- Closes a triangular wiring box on top of a hanging robot. 120 needed a year.
- Datum: the box's centre, x toward its front corner.
- The box's top face is a triangle with sides 86 from the centre and corners of radius 11. Its opening has slanted sides 60 from the centre, a rear side at 78 and corners of radius 25.
- An O-ring lies in the box's face; its groove ends 3.7 outside the opening.
- M8 threads in the box: radius 150 at 0, 120 and 240°, and (37.5, ±65).
- Users hang valves and camera brackets on the lid with M10 screws and want at least four places. These must not let dust or water in.
- It comes off for a cell change, with hand tools.

The brackets decide more than the seal does. I mill the lid 12 thick from 6061 plate. That gives the M10 places 12 mm of depth, and lets the M8 heads sink 8.5 with 3.5 left under them, so the top stays flat for brackets.

The outline follows the box. There are five M10 threads for the brackets, and they go right through, so their place matters: they lie over the box's wall, outside the O-ring. On the slanted sides they stand 69.5 from the centre. Their inner edge is then at 64.5, and the groove ends at 63.7. The fifth is at the front corner, 120 out. A bracket can be added or left off without a plug.

The underside is plain, since the groove is in the box, and the top edge has a 1 mm chamfer.

The part in OpenSCAD (millimetres):

```openscad
// Box lid.

$fn = 96;

CLEAR_M8 = 9;
EDGE_BREAK = 1;
SINK_D = 15;  // counterbore for M8
SINK_DEPTH = 8.5;
BOX_SIDE = 86;
LID_T = 12;
BOX_SCREW_R = 150;
BOX_CORNER = BOX_SIDE - BOX_SCREW_R / 2;
LID_HOLE_M = 10;
LID_HOLE_IN = 69.5;
LID_HOLE_ALONG = [41, 87];
LID_HOLE_FRONT = 120;
eps = 0.01;

function polar(r, angle) = [r * cos(angle), r * sin(angle)];

function turned(point, angle) =
    polar(norm(point), atan2(point.y, point.x) + angle);

function bolt_circle(diameter, count, start = 0) =
    [for (k = [0 : count - 1]) polar(diameter / 2, start + 360 * k / count)];

// Two places on the box's slanted sides; along counts toward the rear.
function on_side(normal, along) =
    let (p = turned([normal, along], 60)) [p, [p.x, -p.y]];

LID_SCREWS = concat(bolt_circle(2 * BOX_SCREW_R, 3), on_side(BOX_SCREW_R / 2, 0));
LID_HOLES = concat(
    [[LID_HOLE_FRONT, 0]],
    [for (along = LID_HOLE_ALONG) each on_side(LID_HOLE_IN, along)]
);

// Rounded triangle with its top edge chamfered.
module lid_body() {
    hull()
        for (at = bolt_circle(2 * BOX_SCREW_R, 3))
            translate(at) {
                cylinder(r = BOX_CORNER, h = LID_T - EDGE_BREAK);
                cylinder(r = BOX_CORNER - EDGE_BREAK, h = LID_T);
            }
}

module screw_hole() {
    translate([0, 0, -eps])
        cylinder(d = CLEAR_M8, h = LID_T + 2 * eps);
    translate([0, 0, LID_T - SINK_DEPTH])
        cylinder(d = SINK_D, h = SINK_DEPTH + eps);
}

difference() {
    lid_body();
    for (at = LID_SCREWS)
        translate(at)
            screw_hole();
    for (at = LID_HOLES)  // for the user's valve and camera brackets
        translate([at.x, at.y, -eps])
            cylinder(d = LID_HOLE_M, h = LID_T + 2 * eps);
}
```
